A vacuum gauge's head comes off its sensing tube by hand. This part holds the magnet, locks to the tube and carries a turning cap. Heights are from the tube's sealing face.

- Tube: Ø35 from 20 to 25.1, then Ø29 up to 79. Two opposite Ø2.5 pins at 22.8 reach radius 20.5.
- Lock: push, then turn 45° clockwise from above. Contacts lift the head with 15.3 N; it mustn't turn without a push.
- Magnet: ring Ø63 × Ø34 × 38, 410 g, underside at 28.5.
- Cap: rim at 40, inside Ø75 there and Ø73 at 67. An inner bead, Ø71.7 at 66, has its upper flank 40° to the axis. The cap turns all round and pulls up with 28 N.
- Chassis: turns with the cap about this part; bore Ø32.3, from 68.5 to 73.
- Room: Ø90; the lowest 15 mm stay free for a clamp, also during the push.
- 5 to 60 °C; 3,000 a year.

Plastic leaves the magnet's field alone, and 3,000 a year carry a mould, so this is moulded PC-ABS V0.

**Bayonet.** A hollow boss under the magnet holds two slots. Each has a 3.1 mm notch for the pin, a track and a detent 1 mm deep. A shoulder at 26.5 meets the tube's Ø35 collar after a 1.4 mm push, so the pins clear the detents by 0.4 mm. The slots run up through the floor, where blades on the core form them, and the magnet covers nearly all of each opening.

**Sleeve.** Its bore narrows to Ø29.3 at the top, which guides the tube with 0.15 mm a side. Outside, Ø31.9 centres the chassis.

**Grip.** The cap turns on the housing, so the lock must be turned by this part. It has 72 ribs, 1.2 mm high, mostly below the cap's rim.

**Catches.** Five catches at Ø72.7 overlap the bead by 0.5 mm, with undersides sloped to match its flank. The outside only steps outward toward the rim, so it leaves the cavity without slides.

The model, in CadQuery:

```python
"""Magnet housing; heights count from its underside, but PIN_Z and HOUSING_Z from the tube's sealing face."""

from math import cos, radians, sin, tan
import cadquery as cq

PIN_D = 2.5
PIN_Z = 22.8
WALL, ROOT_R, DRAFT, SHUT_OFF = 2, 0.8, 0.6, 3
HOUSING_Z, BOSS_D, BOSS_H, BOSS_ROUND = 19, 54, 7.5, 6
GRIP_D, GRIP_H, GRIP_DRAFT, RIBS, RIB_W, RIB_H = 66.8, 15.5, 1, 72, 1.6, 1.2
HOUSING_H, POCKET_D, UPPER_D = 49.1, 63.5, 70.2
CATCHES, CATCH_ARC, CATCH_D, CATCH_H, CATCH_ANGLE = 5, 16, 72.7, 1.5, 50  # the cap's bead runs under them
MOUTH_D, MOUTH_WALL, SLEEVE_H, SLEEVE_BORE, SLEEVE_D = 36.1, 2.4, 53, 29.3, 31.9
BAYONET_TURN, DETENT, NOTCH_W, SLOT_R = 45, 1, 3.1, (17.2, 21)  # the detent opens only to a push
FLOOR_H = BOSS_H + WALL


def lean(length, angle=DRAFT):
    return length * tan(radians(angle))


def turned(*points, rounds=(), arc=360):
    """A section of (radius, height) points revolved about z; rounds lists (corner, radius)."""
    section = cq.Sketch().polygon([*points, points[0]])
    for corner, radius in rounds:
        section.reset().vertices(cq.selectors.NearestToPointSelector((*corner, 0))).fillet(radius)
    return cq.Workplane("XZ").placeSketch(section).revolve(arc, (0, 0, 0), (0, 1, 0))


def blade(points, depth, angle):
    """An outline that hangs from z = 0 and narrows downward by its draft."""
    return cq.Workplane("XY").polyline(points).close().extrude(depth, taper=angle).mirror("XY")


def spoke(inner, outer, width):
    return [(inner, -width / 2), (outer, -width / 2), (outer, width / 2), (inner, width / 2)]


def around(body, count, radius=0, start=0):
    """Copies of a body spaced evenly about z."""
    return (
        cq.Workplane("XY")
        .polarArray(radius, start, 360, count)
        .eachpoint(lambda loc: body.val().moved(loc))
    )


def bayonet_slot():
    """The room for one pin: entry notch, lead-in, track, detent and end wall."""
    pin, (inner, outer), top = PIN_Z - HOUSING_Z, SLOT_R, FLOOR_H + 1
    track, reach = pin - PIN_D / 2 + DETENT, 1.3 * outer
    side = PIN_D / 2 + 0.12 + lean(top - pin, SHUT_OFF)
    sweep = blade([(0, side), (0, 0), (reach, -lean(reach, BAYONET_TURN)), (reach, side)], top - track, SHUT_OFF)
    notch = blade(spoke(inner / 2, reach, NOTCH_W + 2 * lean(top, SHUT_OFF)), top + 1, SHUT_OFF)
    lead_in = (
        cq.Workplane("XY")
        .box(outer, 1.6, 1.6)
        .rotate((0, 0, 0), (1, 0, 0), 45)
        .translate((outer, NOTCH_W / 2, track))
    )
    detent = cq.Workplane("YZ", origin=(outer / 2, 0, pin + 0.05)).circle(PIN_D / 2 + 0.05).extrude(outer)
    ring = turned((inner, -0.5), (outer, -0.5), (outer + lean(top, SHUT_OFF), top - 0.5),
                  (inner - lean(top, SHUT_OFF), top - 0.5)).rotate((0, 0, 0), (0, 0, 1), 90)
    return (
        sweep.translate((0, 0, top))
        .union(notch.translate((0, 0, top)).rotate((0, 0, 0), (0, 0, 1), -BAYONET_TURN))
        .union(lead_in.rotate((0, 0, 0), (0, 0, 1), -BAYONET_TURN))
        .union(detent)
        .intersect(ring)
    )


def grip_rib():
    """One round-nosed rib, standing out from the wall toward +y."""
    def nose(angle):
        return RIB_W / 2 * cos(radians(angle)), RIB_W / 2 * (1 + sin(radians(angle)))

    (x, z), half_width, height = nose(-DRAFT), RIB_W / 2 + lean(GRIP_H), GRIP_H + 1
    front = (
        cq.Workplane("XZ")
        .moveTo(0, 0)
        .threePointArc(nose(-45), (x, z))
        .lineTo(half_width, height)
        .lineTo(0, height)
        .close()
        .revolve(180, (0, 0, 0), (0, 1, 0))
    )
    back = (
        cq.Workplane("XZ")
        .moveTo(-half_width, height)
        .lineTo(-x, z)
        .threePointArc((0, 0), (x, z))
        .lineTo(half_width, height)
        .close()
        .extrude(RIB_W / 2)
    )
    return front.union(back)


grip, step, hook = GRIP_D / 2, BOSS_H + GRIP_H, HOUSING_H - CATCH_H
rim = UPPER_D / 2 + lean(HOUSING_H - step)
mouth, mouth_top = MOUTH_D / 2, MOUTH_D / 2 - lean(BOSS_H, SHUT_OFF)
boss, trough = (BOSS_D / 2 - lean(BOSS_H, 2), 0), (BOSS_D / 2 - WALL - lean(BOSS_H, 2), WALL)
outside = [(mouth, 0), boss, (BOSS_D / 2, BOSS_H), (grip, BOSS_H), (grip + lean(GRIP_H, GRIP_DRAFT), step), (UPPER_D / 2, step),
           (rim, HOUSING_H)]
inside = [(rim - WALL, HOUSING_H), (UPPER_D / 2 - WALL, step + WALL), (POCKET_D / 2 + lean(GRIP_H, GRIP_DRAFT), step),
          (POCKET_D / 2, FLOOR_H), (BOSS_D / 2 - WALL, FLOOR_H), trough,
          (mouth + MOUTH_WALL, WALL), (mouth_top + MOUTH_WALL, FLOOR_H)]
sleeve = [(SLEEVE_D / 2 + lean(SLEEVE_H - FLOOR_H), FLOOR_H), (SLEEVE_D / 2, SLEEVE_H), (SLEEVE_BORE / 2, SLEEVE_H),
          (SLEEVE_BORE / 2 + lean(SLEEVE_H - BOSS_H), BOSS_H), (mouth_top, BOSS_H)]
roots = [(corner, ROOT_R) for corner in (outside[2], inside[3], inside[6], sleeve[0])]
catch = turned((UPPER_D / 2, hook - lean((CATCH_D - UPPER_D) / 2, CATCH_ANGLE)), (CATCH_D / 2, hook), (CATCH_D / 2, HOUSING_H),
               (UPPER_D / 2, HOUSING_H), arc=CATCH_ARC)
rib = (
    grip_rib()
    .rotate((0, 0, 0), (0, 0, 1), -90)
    .rotate((0, 0, 0), (0, 1, 0), GRIP_DRAFT)
    .translate((0, 0, BOSS_H + 0.05))
)
slot = bayonet_slot()

result = (
    turned(*outside, *inside, *sleeve, rounds=[(boss, BOSS_ROUND), (trough, BOSS_ROUND - WALL - 0.6), *roots])
    .union(around(rib, RIBS, grip + RIB_H - RIB_W / 2, 180 / RIBS))
    .union(around(catch, CATCHES))
    .cut(around(slot, 2))
)
```
